Fingers tighten this piece, to 0.3 N m at most, in two places on a desk robot. At each shoulder it clamps a sleeve 8.4 mm long, with a 3.2 mm bore and a 6.8 mm flange, down onto a floor with an M3 thread 5.5 mm deep. The arm turns round that sleeve with its outer face only 0.2 mm below the flange's top, and must stay free. A push on the hand pulls the piece outward with about 90 N. On each side of the head the same piece serves as an ear, in an M3 hole through a 6 mm wall with open space behind. With four to a robot, 800 are needed a year.

One design for ears and shoulders makes a batch of 800 worth a bar-fed lathe. The M3 stem is turned with the knob and is 13 mm long, so 4.6 mm of it enters the thread below the sleeve. As an ear it simply runs on into the hollow head.

The weak place is the 2.3 mm relief under the collar. At 0.3 N m it could see 500 N of tension, 120 MPa, and up to 126 MPa in shear. Together that is about 250 MPa, close to the yield of 6061, so I choose 7075 with about twice the strength. The 90 N pull adds little.

The 6.4 mm collar stays within the sleeve's flange and cannot rub on the arm. It also lifts the grip 2.8 mm clear for the fingers. The grip is 9.3 mm across and 4 mm long, with a diamond knurl 0.3 mm deep.

CAD program (build123d, mm):

```python
"""Knob."""

import math
from build123d import *

M3 = 3
KNOB_D, KNOB_H, KNOB_CHAMFER = 9.3, 4, 0.5
COLLAR_D, COLLAR_H = 6.4, 2.8
KNURLS, KNURL_ROWS, KNURL_PITCH, KNURL_DEPTH = 30, 6, 1, 0.3  # diamond knurl, DIN 82 RGE 1
STEM_L, RELIEF_D, RELIEF_W = 13, 2.3, 1  # M3 stem


def turned(profile):
    """The half section (radius, height) of a round piece, ready to revolve about Z."""
    with BuildSketch(Plane.XZ) as section:
        with BuildLine():
            Polyline(*profile, close=True)
        make_face()
    return section.sketch


def knob_profile():
    top, c = COLLAR_H + KNOB_H, KNOB_CHAMFER
    return [(0, -STEM_L), (M3 / 2 - 0.4, -STEM_L), (M3 / 2, 0.4 - STEM_L), (M3 / 2, -RELIEF_W), (RELIEF_D / 2, -RELIEF_W),
            (RELIEF_D / 2, 0), (COLLAR_D / 2, 0), (COLLAR_D / 2, COLLAR_H),
            (KNOB_D / 2 - c, COLLAR_H), (KNOB_D / 2, COLLAR_H + c), (KNOB_D / 2, top - c), (KNOB_D / 2 - c, top), (0, top)]


root, shape = KNOB_D / 2 - KNURL_DEPTH, knob_profile()
rise = KNOB_CHAMFER - KNURL_DEPTH
with BuildPart() as diamond:
    for r, size in ((root - 0.05, 0.95), (KNOB_D / 2, 0.2)):
        across, along = size * math.pi * root / KNURLS, size * KNURL_PITCH / 2
        with BuildSketch(Plane.YZ.offset(r)):
            Polygon((across, 0), (0, along), (-across, 0), (0, -along), align=None)
    loft(ruled=True)
rows = [Location((0, 0, COLLAR_H + KNOB_H / 2 + (k - (KNURL_ROWS - 1) / 2) * KNURL_PITCH / 2), (0, 0, (k + 0.5) * 180 / KNURLS)) for k in range(KNURL_ROWS)]
with BuildPart() as knob:
    revolve(turned([*shape[:9], (root, COLLAR_H + rise), (root, COLLAR_H + KNOB_H - rise), *shape[11:]]), Axis.Z)
    with Locations(*rows):
        with PolarLocations(0, KNURLS):
            add(diamond.part)

result = knob.part
```
